This piece closes four SFP+ ports above, beside and behind, and fixes them to a board that cannot be reheated. Millimetres; x=0 middle, y=0 mouth, z=0 board top.

- Inner faces: x=±28.375, y=48.8, z=9.45.
- Board holes at x=±28.5: every 3.33 from y=9 to 47. Every third is 1.05 wide, including y=16.5 left and 11.5 right; the others are small. The board's front edge is at y=9.
- Rear holes at y=48.9: 1.05 wide at ±4.8, small at ±1.6, from x=±7.125 and ±21.375.
- Partitions, 0.25 thick, at x=0 and ±14.25: 4.7-long tab pairs rise at y=11.4 and 31.7, a 1.2-long key at y=2; tails reach y=49.05 below z=3.
- Floor flaps (0.25 sheet) outside x=±28.675; windows 2.2 x 2.0 at y=11.5 and 24.1, z=3.
- A surrounding frame, y=5.3 to 5.75, pushes back with 100 N.
- Modules: 1.5 W each; air holes 3 maximum.
- 200,000 yearly.

Fixing without heat calls for press-fit pins, so the sheet must be springy. Hard-rolled nickel silver, 0.25 mm, needs no plating, and a progressive die makes roof, sides and rear from one blank with R0.3 bends.

The needle-eye pins are 1.26 mm over the belly for 1.05 mm holes, with a 0.55 mm eye that lets the legs close. Short pins enter the small holes.

Catches lanced from the walls lean out 25° and stand 0.58 mm proud, enough to pass through the floor's windows. A smaller lance in each wall snaps in front of the frame. Ten lances bent up 45° back it, helped by a foot under each wall. With the lances alone, 10 N × 1.04 mm / 0.031 mm³ = 330 MPa, against a yield of 600.

Slots take the partitions' tabs and keys, and a notch takes each tail. Two tabs of the rear wall lap the sides. The roof has 47 vents of 1.1 mm.

CAD program (FreeCAD, mm):

```python
"""Shell."""

import FreeCAD as App
import Part
from FreeCAD import Vector
from math import cos, radians, sin, sqrt, tan

T = 0.25
BEND_R = 0.3
CORNER_R = 0.15
PLAY = 0.05
SHEAR_GAP = 0.025
PORTS, PITCH = 4, 14.25  # SFF-8433
PORT_H, PORT_L = 8.95, 48.8  # SFF-8432 SFP cage, PITCH - T = 14 wide
STANDOFF = 0.25
FLOOR_Z = STANDOFF + T
ROOF_Z = FLOOR_Z + PORT_H
HALF = (PORTS * PITCH + T) / 2
PORT_X = [(k - (PORTS - 1) / 2) * PITCH for k in range(PORTS)]
DIVIDER_X = [x + PITCH / 2 for x in PORT_X[:-1]]
LEFT, RIGHT = SIDES = (-1, 1)
PIN_L, PIN_W, PIN_NECK, PIN_TIP, SHOULDER_W = 2.05, 1.45, 0.8, 0.35, 1.8
NECK_L, BELLY_R, EYE_L, EYE_W, EYE_Z = 0.25, 0.9, 1.1, 0.55, -1.0
STUB_L, STUB_W = 0.9, 0.6
PIN_PITCH, PIN_FIELD = 10, (9, 47)  # the host's board begins at the front of this field
PIN_Y = {LEFT: 16.5, RIGHT: 11.5}  # the right wall's and the dividers' pins are staggered
REAR_PIN_X = 4.8  # each side of a port's middle, with the two short pins between
PLATE_Y = 5.3
PLATE_T = 0.45  # annealed 304 needs this to span from foot to foot; hard strip would be thinner
ROOF_HALF, ROOF_L, RELIEF = HALF - T - BEND_R, PORT_L - BEND_R, 0.6
WALL_TOP, WALL_EDGE, WALL_L = ROOF_Z - BEND_R, 0.7, ROOF_L
OUTER_HALF = HALF + PLAY - BEND_R  # where the bends begin that lap the side walls
WRAP_Z, WRAP_W, WRAP_L, WRAP_R = 4.0, 2.1, 1.6, 0.3  # the rear wall's corner tabs
VENT_D, VENT_X, VENT_Y, VENT_PITCH, VENT_ROWS = 1.1, 4.0, 11.9, 9.2, 4  # three staggered rows over each port
WALL_HOLE_D, WALL_HOLE_Y, WALL_HOLE_Z = 0.8, (16.9, 37.3), 7.3  # the right wall has the same holes, catches and flap
CATCH_W, CATCH_L, CATCH_RISE, CATCH_Z = 1.8, 1.4, 25, 3.3
PLATE_CATCH_W, PLATE_CATCH_RISE, PLATE_CATCH_Z = 1.0, 16, 2.6  # the retention plate snaps over it
STOP_Y, STOP_Z, STOP_W, STOP_L, STOP_RISE = PLATE_Y + PLATE_T, 6.8, 3.0, 1.6, 45  # the free tips of lances in roof and walls back the plate against the bezel
STOP_AT = STOP_Y + STOP_L * (cos(radians(STOP_RISE)) - 0.5) + T / 2 * sin(radians(STOP_RISE))
FOOT_W, FOOT_Z = 1.2, -1.0  # feet of walls and dividers pass the floor and back the plate below
FOOT_Y = STOP_Y + FOOT_W / 2
SLIT_Y = 9.4
SLIT_PITCH = 4.2
CATCH_Y = [SLIT_Y + (k + 0.5) * SLIT_PITCH for k in (0, 3)]
TAB_Y = (11.4, 31.7)
TAB_SLOT_L, TAB_SLOT_W, SLOT_W = 4.9, 0.45, T + 2 * PLAY
KEY_Y, KEY_L = 2.0, 1.2
REAR_KEY_TOP = 3.0  # stands in a notch of the rear wall
FRONT, BACK, UP = Vector(0, -1, 0), Vector(0, 1, 0), Vector(0, 0, 1)
ACROSS = Vector(1, 0, 0)


def edges_along(body, axis):
    return [e for e in body.Edges if abs(e.tangentAt(e.FirstParameter).dot(axis)) > 0.9999]


def corners(body, *levels):
    return [e for e in edges_along(body, BACK) if any(abs(e.CenterOfMass.z - level) < 1e-4 for level in levels)]


def face(*curves):
    return Part.Face(Part.Wire([curve.toShape() for curve in curves]))


def prism(points, run):
    return Part.Face(Part.makePolygon(points + points[:1])).extrude(run)


def slot(centre, length, width, along, run):
    """A round-ended slot about a centre, as long as given from end to end."""
    end = along * ((length - width) / 2)
    tip = along * (length / 2)
    edge = along.cross(run) * (width / 2 / run.Length)
    return face(
        Part.LineSegment(centre - end + edge, centre + end + edge),
        Part.Arc(centre + end + edge, centre + tip, centre + end - edge),
        Part.LineSegment(centre + end - edge, centre - end - edge),
        Part.Arc(centre - end - edge, centre - tip, centre - end + edge),
    ).extrude(run)


def bend(centre, top, side):
    """Draws a quarter bend about a point, from above it round to its side."""
    inner, outer, c = BEND_R, BEND_R + T, sqrt(0.5)
    middle = (top + side) * c
    return face(
        Part.Arc(centre + top * inner, centre + middle * inner, centre + side * inner),
        Part.LineSegment(centre + side * inner, centre + side * outer),
        Part.Arc(centre + side * outer, centre + middle * outer, centre + top * outer),
        Part.LineSegment(centre + top * outer, centre + top * inner),
    )


def lance(sheet, spot, tip, out, width, length, rise):
    """Shears a tab on three sides and bends it up at its root, which lies away from its tip."""
    setback = (BEND_R + T / 2) * tan(radians(rise / 2))
    root = -length / 2 - setback
    axis = tip.cross(out)

    def at(x, y):
        return spot + tip * x + out * y

    def on_bend(radius, angle):
        a = radians(angle)
        return at(root + radius * sin(a), BEND_R + T / 2 - radius * cos(a))

    gap = width + SHEAR_GAP
    window = prism(
        [at(root, -T / 2), at(length / 2, -T / 2), at(length / 2, T / 2), at(root, T / 2)], axis * gap
    ).translated(axis * (-gap / 2))
    flat = (tip * cos(radians(rise)) + out * sin(radians(rise))) * (length - setback)
    lower, upper = on_bend(BEND_R + T, rise), on_bend(BEND_R, rise)
    tab = face(
        Part.Arc(at(root, -T / 2), on_bend(BEND_R + T, rise / 2), lower),
        Part.LineSegment(lower, lower + flat),
        Part.LineSegment(lower + flat, upper + flat),
        Part.LineSegment(upper + flat, upper),
        Part.Arc(upper, on_bend(BEND_R, rise / 2), at(root, T / 2)),
        Part.LineSegment(at(root, T / 2), at(root, -T / 2)),
    ).extrude(axis * width).translated(axis * (-width / 2))
    return sheet.cut(window).fuse(tab)


def wall_lances(side):
    """Place, direction of the tip, width, length and rise of a side wall's catches and of its stop."""
    x = side * (HALF - T / 2)
    return [*[(Vector(x, y, CATCH_Z), UP, CATCH_W, CATCH_L, CATCH_RISE) for y in CATCH_Y],
            (Vector(x, PLATE_Y - 2 * PLAY - CATCH_L / 2, PLATE_CATCH_Z), BACK, PLATE_CATCH_W, CATCH_L, PLATE_CATCH_RISE),
            (Vector(x, STOP_AT, STOP_Z), FRONT, STOP_W, STOP_L, STOP_RISE)]


def pin_row(side):
    """The places of a wall's needle-eye pins, and of its short pins."""
    row = [(k % 3, PIN_Y[side] + k * PIN_PITCH / 3) for k in range(-2, 11)]
    row = [(short, y) for short, y in row if PIN_FIELD[0] < y < PIN_FIELD[1]]
    return [y for short, y in row if not short], [y for short, y in row if short]


def hanging_tab(width, tip_z, radius):
    """A tab from a wall's lower edge down to its rounded tip."""
    tab = Part.makeBox(width, T, WALL_EDGE - tip_z, Vector(-width / 2, -T / 2, tip_z))
    return tab.makeFillet(radius, corners(tab, tip_z))


def needle_pin():
    """A pin under a wall's lower edge; its shoulders seat on the board."""
    half = [(SHOULDER_W, WALL_EDGE), (SHOULDER_W, 0), (PIN_NECK, 0), (PIN_NECK, -NECK_L), (PIN_W, EYE_Z), (PIN_TIP, -PIN_L)]
    outline = [(-w / 2, z) for w, z in half] + [(w / 2, z) for w, z in half[::-1]]
    pin = prism([Vector(x, T / 2, z) for x, z in outline], FRONT * T)
    pin = pin.makeFillet(CORNER_R, corners(pin, 0, -NECK_L, -PIN_L))
    pin = pin.makeFillet(BELLY_R, corners(pin, EYE_Z))
    eye = slot(Vector(0, T / 2, EYE_Z), EYE_L, EYE_W, UP, FRONT * T)
    return pin.cut(eye)


PIN = needle_pin()
STUB = hanging_tab(STUB_W, -STUB_L, T)
FOOT = hanging_tab(FOOT_W, FOOT_Z, CORNER_R)


def roof_sheet():
    vents = [(x, VENT_Y + k * VENT_PITCH) for x in PORT_X for k in range(VENT_ROWS)]
    middle = vents[:VENT_ROWS - 1] + vents[VENT_ROWS:]  # the first port's middle row is one short
    outer = [(x + side * VENT_X, y + VENT_PITCH / 2) for x, y in vents for side in SIDES]
    half = [(ROOF_HALF, 0), (ROOF_HALF, ROOF_L - RELIEF), (ROOF_HALF - RELIEF, ROOF_L)]
    outline = half + [(-x, y) for x, y in half[::-1]]
    roof = prism([Vector(x, y, ROOF_Z) for x, y in outline], UP * T)
    holes = [Part.makeCylinder(VENT_D / 2, T, Vector(x, y, ROOF_Z)) for x, y in middle + outer]
    holes += [slot(Vector(x, KEY_Y, ROOF_Z), KEY_L + SLOT_W, SLOT_W, BACK, UP * T) for x in DIVIDER_X]
    for x in DIVIDER_X:
        for y in TAB_Y:
            tab_slot = Part.makeBox(TAB_SLOT_W, TAB_SLOT_L, T, Vector(x - TAB_SLOT_W / 2, y - TAB_SLOT_L / 2, ROOF_Z))
            holes.append(tab_slot.makeFillet(CORNER_R, edges_along(tab_slot, UP)))
    return roof.cut(holes)


def side_wall(side):
    out = Vector(side, 0, 0)
    outline = [(0, FLOOR_Z), (STOP_Y, FLOOR_Z), (STOP_Y, WALL_EDGE), (WALL_L, WALL_EDGE), (WALL_L, WALL_TOP - RELIEF), (ROOF_L - RELIEF, WALL_TOP), (0, WALL_TOP)]
    wall = prism([Vector(side * HALF, y, z) for y, z in outline], out * -T)
    wall = wall.cut([
        Part.makeCylinder(WALL_HOLE_D / 2, T, Vector(side * HALF, y, WALL_HOLE_Z), out * -1) for y in WALL_HOLE_Y
    ])
    parts = [bend(Vector(side * ROOF_HALF, 0, WALL_TOP), UP, out).extrude(BACK * (ROOF_L - RELIEF))]
    pins, stubs = pin_row(side)
    for tab, places in ((FOOT, [FOOT_Y]), (PIN, pins), (STUB, stubs)):
        turned = tab.rotated(Vector(0, 0, 0), UP, 90)
        for y in places:
            parts.append(turned.translated(Vector(side * (HALF - T / 2), y, 0)))
    wall = wall.multiFuse(parts)
    for spot, tip, *sizes in wall_lances(side):
        wall = lance(wall, spot, tip, out, *sizes)
    return wall


def rear_wall():
    half = [(OUTER_HALF, WALL_EDGE), (OUTER_HALF, WALL_TOP - RELIEF), (ROOF_HALF - RELIEF, WALL_TOP)]
    outline = half + [(-x, z) for x, z in half[::-1]]
    wall = prism([Vector(x, PORT_L + T, z) for x, z in outline], FRONT * T)
    parts = []
    for tab, u in ((PIN, REAR_PIN_X), (STUB, REAR_PIN_X / 3)):
        for x in PORT_X:
            for side in SIDES:
                parts.append(tab.translated(Vector(x + side * u, PORT_L + T / 2, 0)))
    notches = [
        slot(Vector(x, PORT_L + T, WALL_EDGE), 2 * (REAR_KEY_TOP - WALL_EDGE) + SLOT_W, SLOT_W, UP, FRONT * T)
        for x in DIVIDER_X
    ]
    wall = wall.cut(notches)
    span = ROOF_HALF - RELIEF
    parts.append(bend(Vector(-span, ROOF_L, WALL_TOP), UP, BACK).extrude(ACROSS * (2 * span)))
    for side in SIDES:
        corner = bend(Vector(side * OUTER_HALF, ROOF_L, WRAP_Z - WRAP_W / 2), BACK, ACROSS * side).extrude(UP * WRAP_W)
        wrap = Part.makeBox(
            T, WRAP_L, WRAP_W,
            Vector(side * (HALF + PLAY + T / 2) - T / 2, ROOF_L - WRAP_L, WRAP_Z - WRAP_W / 2),
        )
        tips = [e for e in edges_along(wrap, ACROSS) if e.CenterOfMass.y < ROOF_L - WRAP_L / 2]
        parts += [corner, wrap.makeFillet(WRAP_R, tips)]
    return wall.multiFuse(parts)


shell = roof_sheet()
for x in PORT_X:
    for side in SIDES:
        shell = lance(shell, Vector(x + side * PITCH / 4, STOP_AT, ROOF_Z + T / 2), FRONT, UP, STOP_W, STOP_L, STOP_RISE)

result = shell.multiFuse([side_wall(LEFT), side_wall(RIGHT), rear_wall()]).removeSplitter()
Part.show(result)
```
